- Job: joins the front right landing leg of a crop-spraying quadcopter to its frame beam.
- Datum: the centre of the beam's section (25 wide, 70 high) level with the leg's top end. f runs forward along the beam, o outward, h up.
- Leg: 28.6 mm tube. Its top end is centred at f 0, o 8.5, h -66.5. It runs down, leaning 20° forward and 7.3° outward.
- A strap covers the tube's inboard half. Its four M4 screws form a 21 x 37 mm pattern (along x across), centred 24 mm down the tube.
- Two M6 bolts come through the beam from outside, at f 28, h 5 and f 18, h -25. Their nuts are 10 mm across flats.
- An arm hinge on the beam's outer face reaches up to 17 mm below the beam.
- A cable grommet, 28 mm across, sits on the beam's inner face, centred at f -2, h -1.
- Loads: 540 N up the leg; about 39 N m sideways in a drifting landing.
- Rain and fertiliser. 2,000 a year.

The leg's axis is skewed two ways to the beam, and the piece must also clear the hinge outside. A380 die casting forms this in one piece; the holes are then drilled and tapped in a jig.

A 6 mm foot bears under the beam, so the landing load goes into the beam and not through the bolts in shear. A 6 mm flange rises on the inner face to the two bolts. Bare, it would be too weak: at its 24 mm width, 39 N m gives 39,000 / 144 = 271 MPa, and A380 yields at 160. Two ribs, 14 mm high and 3.5 mm thick at the root, 3 mm at the crest, bring that to some 65 to 75 MPa. They also keep the nuts from turning. An M6 nut may measure only 11.05 mm across its corners, so the ribs' middles stand 7.1 mm off the bolts, which leaves 10.6 mm between the ribs at the upper nut and 10.7 mm at the lower. At 7.3 mm their draft would leave 11.0 and 11.1 mm, and a small nut could slip round.

Below the beam a half shell with a 4.7 mm wall holds the tube's outboard side. Tall bosses carry the strap's threads close to the shell, so that the screws pull on the wall and hardly bend it.

CAD program (build123d, mm):

```python
"""Skid socket front right.

The origin lies on the beam's centre line, 262.5 behind the brief's datum. x runs aft along the beam, y outward and z up;
y and z are turned 7.3 degrees about x, so that the leg lies in the plane y = 0. The casting is drawn for the left side and mirrored.
A bow is the bent tube whose front end is the leg; a root is the arm hinge's casting on the beam.
"""

import math
from collections import namedtuple
from build123d import *

CUT, KEEP = Mode.SUBTRACT, Mode.INTERSECT
SIDES = (-1, 1)  # left, right
Y = Vector(0, 1, 0)
Z = Vector(0, 0, 1)
DRAFT = 1  # degrees, on moulded and die-cast walls
CORE_DRAFT = 2  # in the pockets of die castings
CLEAR = {3: 3.4, 4: 4.5, 5: 5.5, 6: 6.6, 8: 8.4}  # clearance holes
PITCH = {3: 0.5, 4: 0.7, 5: 0.8, 6: 1, 8: 1.25, 10: 1.5}


def sin(angle):
    return math.sin(math.radians(angle))


def cos(angle):
    return math.cos(math.radians(angle))


def tan(angle):
    return math.tan(math.radians(angle))


def spot(place, *point):
    """Where a point of a placed piece lies."""
    return (place * Pos(*point)).position


def way(place, direction):
    return spot(place, *direction) - place.position


def aim(at, direction):
    """The place whose z axis stands at a point and looks in a direction."""
    return Plane(Vector(at), z_dir=Vector(direction)).location


def outline(*corners):
    """A closed sketch through corners (u, v) or (u, v, radius)."""
    if sum(a[0] * b[1] - a[1] * b[0] for a, b in zip(corners, corners[1:] + corners[:1])) < 0:
        corners = corners[::-1]
    points, runs = [Vector(c[0], c[1]) for c in corners], []
    for k, corner in enumerate(corners):
        here = points[k]
        if len(corner) == 2 or not corner[2]:
            runs.append([here])
            continue
        back, on = (points[k - 1] - here).normalized(), (points[(k + 1) % len(points)] - here).normalized()
        half, radius = back.get_angle(on) / 2, corner[2]
        runs.append([here + back * (radius / tan(half)), here + (back + on).normalized() * (radius / sin(half) - radius), here + on * (radius / tan(half))])
    edges = []
    for run, following in zip(runs, runs[1:] + runs[:1]):
        if len(run) == 3:
            edges.append(Edge.make_three_point_arc(*run))
        if (run[-1] - following[0]).length > 1e-6:
            edges.append(Edge.make_line(run[-1], following[0]))
    return Face(Wire(edges))


def rect(u0, u1, v0, v1, radius=0):
    return outline((u0, v0, radius), (u1, v0, radius), (u1, v1, radius), (u0, v1, radius))


def disc(d, at=(0, 0)):
    return Face(Wire.make_circle(d / 2, Plane(origin=(*at, 0))))


def swept(sketch, plane, start, end, draft, mode):
    """Extrudes a sketch that lies on a plane from one height to another."""
    sketch = sketch if end > start else sketch.mirror(Plane.XZ)
    sketch = sketch if sketch.normal_at().Z > 0 else -sketch
    with BuildPart(mode=Mode.PRIVATE) as feature:
        extrude(sketch, amount=abs(end - start), dir=Z, taper=draft)
    add(plane.offset(start).location * Rot(0 if end > start else 180, 0, 0) * feature.part, mode=mode)


def along_x(sketch, x0, x1, draft=0, mode=Mode.ADD):
    """Extrudes a sketch in (y, z) from x0 to x1; with draft it narrows on the way."""
    swept(sketch, Plane.YZ, x0, x1, draft, mode)


def along_y(sketch, y0, y1, draft=0, mode=Mode.ADD):
    """The same for a sketch in (x, z)."""
    swept(sketch, Plane.XZ, -y0, -y1, draft, mode)


def rod(start, end, d, draft=0, mode=Mode.ADD):
    """A round boss or cored hole, d across at its start."""
    run = Vector(end) - Vector(start)
    plane, tip = Plane(Vector(start), z_dir=run), d / 2 - run.length * tan(draft)
    add(Solid.make_cone(d / 2, tip, run.length, plane) if draft else Solid.make_cylinder(d / 2, run.length, plane), mode=mode)


def turned(*profile, at=Location(), mode=Mode.ADD):
    """Revolves corners (radius, z) about the z axis of a place."""
    revolve(at * (Plane.XZ * outline(*profile)), Axis(at.position, way(at, Z)), mode=mode)


Bore = namedtuple("Bore", "at along d depth thread ream sink pitch", defaults=(0, False, 0, 0))


def drill_size(bore):
    if bore.ream:
        step = 0.1 if bore.d < 13 else 25.4 / 64
        return round(round((bore.d - 0.2) / step) * step, 3)
    return round(bore.d - (bore.pitch or PITCH[bore.d]), 1) if bore.thread else bore.d


def drilled(bores):
    for bore in bores:
        core = drill_size(bore) / 2 if bore.thread else bore.d / 2
        mouth = [(bore.sink / 2, -0.5), (bore.sink / 2, 0), (bore.d / 2, (bore.sink - bore.d) / 2)] if bore.sink else [(bore.d / 2, -0.5)]
        thread = [(bore.d / 2, bore.thread), (core, bore.thread)] if bore.thread else []
        turned((0, -0.5), *mouth, *thread, (core, bore.depth), (0, bore.depth + core / tan(59)), at=aim(bore.at, bore.along), mode=CUT)


FRAME_MIDDLE, FRAME_SLOPE = (65, 0, 480), 12  # the arm hinges are symmetric about this point
BEAM_H = 70
BEAM_W = 25
BEAM_OUT = 182
BEAM_Y = BEAM_OUT - BEAM_W / 2
PIN_ALONG = 257
PIN_Y = 232
FOLD_TILT = 7
ROOT_BACK = PIN_Y - BEAM_OUT
ROOT_HALF = 38
ROOT_BOLTS = (-22, 30)
BOLT_SPREAD = 16
frame_at = Pos(*FRAME_MIDDLE) * Rot(0, FRAME_SLOPE, 0)
ARMS = [(-1, -1), (-1, 1), (1, -1), (1, 1)]  # (end, side): front left, front right, rear left, rear right


def hinge_place(end, side):
    """A root's place: z along its pin, x toward its end of the aircraft, y toward the beam."""
    turn = {(1, -1): Rot(), (1, 1): Rot(180, 0, 0), (-1, -1): Rot(0, 180, 0), (-1, 1): Rot(0, 0, 180)}[end, side]
    return Pos(spot(frame_at, end * PIN_ALONG, side * PIN_Y, 0)) * Rot(0, -FOLD_TILT, 0) * turn


def on_beam(point):
    """Along and across the beams, for a point of the product."""
    local = spot(frame_at.inverse(), *point)
    return local.X, local.Z


hinges_at = [hinge_place(*arm) for arm in ARMS]
CLAMP_GAP = 1


def half_shell(x0, x1, inner, outer, ears, gap=CLAMP_GAP):
    """Half of a tube clamp along x, on the +y side; ears: (x0, x1, half width, thickness)."""
    with BuildPart() as shell:
        along_x(disc(2 * outer), x0, x1)
        along_y(rect(x0, x1, -2 * outer, 2 * outer), gap, outer + 1, DRAFT, KEEP)
        along_y(rect(ears[0], ears[1], -ears[2], ears[2], 4), gap, gap + ears[3], CORE_DRAFT)
        along_x(disc(2 * inner), x0 - 1, x1 + 1, mode=CUT)
    return shell.part


def clamp_bosses(screws, boss, r, draft=CORE_DRAFT):
    """Tall bosses bring the screws of a half shell of radius r in line with its wall, so that they pull on it and hardly bend it."""
    (across, high, blend), seat = boss, CLAMP_GAP + boss[1]
    centre = Vector(seat + blend, math.sqrt((r + blend - 0.05) ** 2 - (seat + blend) ** 2))
    inside = centre.normalized() * (r - 1)
    with BuildPart() as bosses:
        for x, z in screws:
            root, tip = z - math.copysign(across, z), z + math.copysign(across / 2, z)
            along_y(outline((x - across / 2, root), (x + across / 2, root), (x + across / 2, tip, across / 2 - 0.1), (x - across / 2, tip, across / 2 - 0.1)), CLAMP_GAP, seat + blend, draft)
        for k in SIDES:
            above = outline((seat, k * 2 * r), (seat, k * centre.Y), (centre.X, k * centre.Y), (inside.X, k * inside.Y), (inside.X, k), (2 * r, k), (2 * r, k * 2 * r))
            along_x(above + disc(2 * blend, (centre.X, k * centre.Y)), screws[0][0] - across, screws[-1][0] + across, mode=CUT)
    return bosses.part


SKID_D = 28.575
SKID_SPLAY = 7.3
FOOT_D = 48
ARCH_Z, FRONT_LEG, BOW_TOP = 137, 58, -67
skids_at = [frame_at * Pos(0, side * BEAM_Y, 0) * Rot(side * SKID_SPLAY, 0, 0) for side in SIDES]


def in_skid(x, z):
    """The point of a bow's plane that lies at that x and z."""
    along, across = on_beam((x, 0, z))
    return Vector(along, 0, across / cos(SKID_SPLAY))


def bow_corners():
    low = FOOT_D / 2
    toe, knee = in_skid(-484, low), in_skid(309, 302)
    front, rear = in_skid(-484 + cos(FRONT_LEG), low + sin(FRONT_LEG)) - toe, in_skid(309, 303) - knee
    return [(toe + front * ((BOW_TOP - toe.Z) / front.Z), 0), (toe, 84), (in_skid(-256, low), 62), (in_skid(-154, ARCH_Z), 62), (in_skid(154, ARCH_Z), 62),
            (in_skid(256, low), 62), (in_skid(480, low), 84), (knee, 62), (knee + rear * ((BOW_TOP + 10 - knee.Z) / rear.Z), 0)]


BOW = bow_corners()


def on_bow(leg, point):
    """A place on one straight of the bow: x along it, y square to the bow's plane."""
    along = (BOW[leg + 1][0] - BOW[leg][0]).normalized()
    return Plane(point, x_dir=along, z_dir=along.cross(Y)).location


STRAP_L = 44
STRAP_R = 17.5
STRAP_HALF = 25
STRAP_BOSS = (11, 10, 3)
STRAP_SCREWS = [(x, z) for x in (-10.5, 10.5) for z in (-18.5, 18.5)]


def strap_threads(place, side):
    """The tapped holes for a strap; side: where the metal lies along the place's y."""
    return [Bore(spot(place, x, side * CLAMP_GAP, z), way(place, Y * side), 4, STRAP_BOSS[1] + 4, STRAP_BOSS[1] + 1.5) for x, z in STRAP_SCREWS]


SOCKET_WALL, SOCKET_L = 6, 47
SOCKET_RIB = (7.1, 3.8, 14)  # off the bolts, thick before draft, high: two ribs carry a drifting landing's 39 N m with 75 MPa, and stand close enough to keep the nuts from turning
sockets_on_bow = [on_bow(0, BOW[0][0]), on_bow(7, BOW[-1][0]) * Rot(0, 180, 0)]  # x runs down the tube
SOCKET_BOLTS = [ROOT_BOLTS[1], ROOT_BOLTS[0]]  # front, rear: the pair of each root's bolts that also holds the socket
beam_in_skid = Rot(SKID_SPLAY, 0, 0)


def socket_strap(end):
    return sockets_on_bow[end] * Pos(SOCKET_L - STRAP_L / 2 - 1, 0, 0)


def socket_back():
    """The socket's inner face in section, from its top down."""
    inner, under = BEAM_W / 2 + SOCKET_WALL, -BEAM_H / 2 - SOCKET_WALL
    corners = [spot(beam_in_skid, 0, y, z) for y, z in ((inner, 60), (inner, under), (-5.5, under))]
    return [*((p.Y, p.Z) for p in corners[:2]), (-CLAMP_GAP, corners[2].Z), (-CLAMP_GAP, -140)]


def socket_outline(end):
    with BuildPart() as prism:
        on_root = skids_at[0].inverse() * hinges_at[2 * end]
        x0, x1 = (SOCKET_BOLTS[end] - 11, SOCKET_BOLTS[end] + 13) if end == 0 else (SOCKET_BOLTS[end] - 20, SOCKET_BOLTS[end] + 11)
        up = math.copysign(1, way(on_root, Z).Z)
        flange = sorted(([spot(on_root, x, ROOT_BACK + BEAM_W, up * z) for z in (-27, 25)] for x in (x0, x1)), key=lambda pair: pair[0].X)
        ears = sorted(([spot(sockets_on_bow[end], x, 0, k * half) for x, half in ((4, STRAP_HALF + 3), (SOCKET_L, STRAP_HALF + 1))] for k in SIDES), key=lambda pair: pair[0].X)
        left, right = min(ears[0][0].X, flange[0][0].X) - 3, max(ears[1][0].X, flange[1][0].X) + 3
        seat = -BEAM_H / 2 + 4
        corners = [(flange[0][1].X, flange[0][1].Z, 5), (flange[1][1].X, flange[1][1].Z, 5), (flange[1][0].X, seat + 5), (right, seat), (right, seat - 12),
                   (ears[1][1].X, ears[1][1].Z, 4), (ears[0][1].X, ears[0][1].Z, 4), (left, seat - 12), (left, seat), (flange[0][0].X, seat + 5)]
        along_y(outline(*corners), 26, -22, DRAFT)
    return prism.part


def socket_ribs(end):
    with BuildPart() as ribs:
        on_root, (off, thick, high), back = skids_at[0].inverse() * hinges_at[2 * end], SOCKET_RIB, BEAM_W / 2 + SOCKET_WALL
        up = math.copysign(1, way(on_root, Z).Z)
        for k in SIDES:
            x = SOCKET_BOLTS[end] + k * off
            corners = [spot(on_root, x + i * thick / 2, ROOT_BACK + BEAM_W + SOCKET_WALL, up * z) for i, z in ((-1, -60), (1, -60), (1, 22), (-1, 22))]
            along_y(outline(*[(p.X, p.Z) for p in corners]), 12, 42, DRAFT)
        side = [spot(beam_in_skid, 0, y, z) for y, z in ((back - 1, 40), (back + 2, 40), (back + high, -6), (back + high, -29), (back - 1, 0.5 - BEAM_H / 2 - SOCKET_WALL))]
        along_x(outline(*[(p.Y, p.Z) for p in side]), -400, 400, mode=KEEP)
    return ribs.part


def skid_socket_casting(end):
    with BuildPart() as socket:
        front = [spot(beam_in_skid, 0, y, z) for y, z in ((-11.5, -BEAM_H / 2), (BEAM_W / 2, -BEAM_H / 2), (BEAM_W / 2, 60))]
        outer = -CLAMP_GAP - SOCKET_WALL
        along_x(outline(*socket_back(), (outer, -140), (outer, front[0].Z - 1), *((p.Y, p.Z) for p in front)), -400, 400)
        add(sockets_on_bow[end] * Rot(180, 0, 0) * half_shell(-4, SOCKET_L + 2, 1, STRAP_R + 1.5, (0, 10, 5, 2)))
        add(socket_outline(end), mode=KEEP)
        add(socket_strap(end) * Rot(180, 0, 0) * clamp_bosses(STRAP_SCREWS, STRAP_BOSS, STRAP_R + 1.5))
        for bore in strap_threads(socket_strap(end), -1):  # cored for the tap drill
            rod(bore.at, bore.at + bore.along * (STRAP_BOSS[1] - 2), 2.9, CORE_DRAFT, CUT)
        add(socket_ribs(end))
        add(skids_at[0].inverse() * hinges_at[2 * end] * Pos(0, 0.5, 0) * Box(200, 2 * ROOT_BACK, 2 * ROOT_HALF + 1, mode=Mode.PRIVATE), mode=CUT)
        with BuildPart(mode=Mode.PRIVATE) as seat:
            along_x(disc(SKID_D), -1, SOCKET_L + 20)
            along_y(rect(-0.3, 99, -40, 40), 0, -20, DRAFT, KEEP)
        add(sockets_on_bow[end] * seat.part, mode=CUT)
    return socket.part


def socket_bores(end, side):
    on_root = skids_at[0].inverse() * hinges_at[2 * end]
    bores = [*(Bore(spot(on_root, SOCKET_BOLTS[end], ROOT_BACK + BEAM_W, k * BOLT_SPREAD), way(on_root, Y), CLEAR[6], SOCKET_WALL + 1) for k in SIDES), *strap_threads(socket_strap(end), -1)]
    flip = lambda v: Vector(v.X, -side * v.Y, v.Z)
    return [bore._replace(at=flip(bore.at), along=flip(bore.along)) for bore in bores]


end = 0
side = 1

with BuildPart() as socket:
    add(skid_socket_casting(end))
    if side > 0:
        mirror(about=Plane.XZ, mode=Mode.REPLACE)
    drilled(socket_bores(end, side))

result = socket.part
```
